This piece ends the travel of a jointer's sliding table at both ends. Datum: the middle of the travel, on the pin's path.

- A 10 mm pin in the table moves 25.4 mm in a straight line beside a flat machined wall, reaching 12 mm out from it.
- Each end position must be adjustable on its own, and stay set.
- The wall has two M8 threads, 36 mm apart, centred on the travel and 34 mm below the pin's path. It is flat from 22 to 48 mm below that path; above it the table's own side slides, 1 mm further back.
- The table overhangs the wall 10 mm above the pin's path.
- The M8 stud of the table's lock travels with the pin, 15.5 mm below it, and sticks out past the block. Two M6 gib screws with nuts travel 62 mm to either side of the stud.
- A hard pull on the table's lever drives the pin against a stop with about 800 N.
- Wood dust, indoors.
- 1,500 a year.

The pin needs something solid on both sides, so the block is a U with a horn at each end of the travel. It is laser cut from 12 mm S235 plate, as thick as the pin's reach from the wall, then drilled and tapped in a jig and blackened.

The pin sweeps 25.4 + 10 = 35.4 mm. The gap is 44 mm, which leaves 4.3 mm at each end for adjustment. An M6 thread runs through each horn on the pin's path, for a set screw and jam nut.

Each horn is 16 mm wide. With 800 N acting 23 mm above the bottom of the gap, its root sees 18.4 N·m over a section modulus of 512 mm³, or 36 MPa.

The horns end 7 mm above the pin's path, 3 mm below the table. The lock's stud runs through the gap, 3.5 mm above its bottom, and the gib screws' nuts stay 5.5 mm clear of the block's ends. Two 9 mm holes take the M8 screws.

CAD program (CadQuery, mm):

```python
"""Stop block. The origin is on the wall's face, at the middle of the travel and 22 mm below the pin's path; x runs along the path, y up towards it and z out from the wall."""

import cadquery as cq

STOP_L, STOP_GAP, STOP_LOW, STOP_HIGH, STOP_T, STOP_BOLT_N, STOP_PITCH = 76, 44, -24, 29, 12, -12, 36
STOP_PIN_N = 22

a, b = STOP_L / 2, STOP_GAP / 2
stop = (
    cq.Workplane("XY")
    .polyline([(-a, STOP_LOW), (a, STOP_LOW), (a, STOP_HIGH), (b, STOP_HIGH), (b, -1), (-b, -1), (-b, STOP_HIGH), (-a, STOP_HIGH)])
    .close()
    .extrude(STOP_T)
)

# Corners: inside the gap, at the foot, at the tips of the arms
stop = stop.edges("|Z").filter(lambda e: abs(e.Center().y + 1) < 0.01).fillet(3)
stop = stop.edges("|Z and <Y").fillet(4)
stop = stop.edges("|Z and >Y").fillet(2)

# Bolt holes
stop = (
    stop.faces(">Z")
    .workplane(origin=(0, 0, 0))
    .pushPoints([(-STOP_PITCH / 2, STOP_BOLT_N), (STOP_PITCH / 2, STOP_BOLT_N)])
    .hole(9)
)

# M6 threads, through both arms
stop = stop.faces(">X").workplane(origin=(0, STOP_PIN_N, STOP_T / 2)).hole(6)

result = stop
```
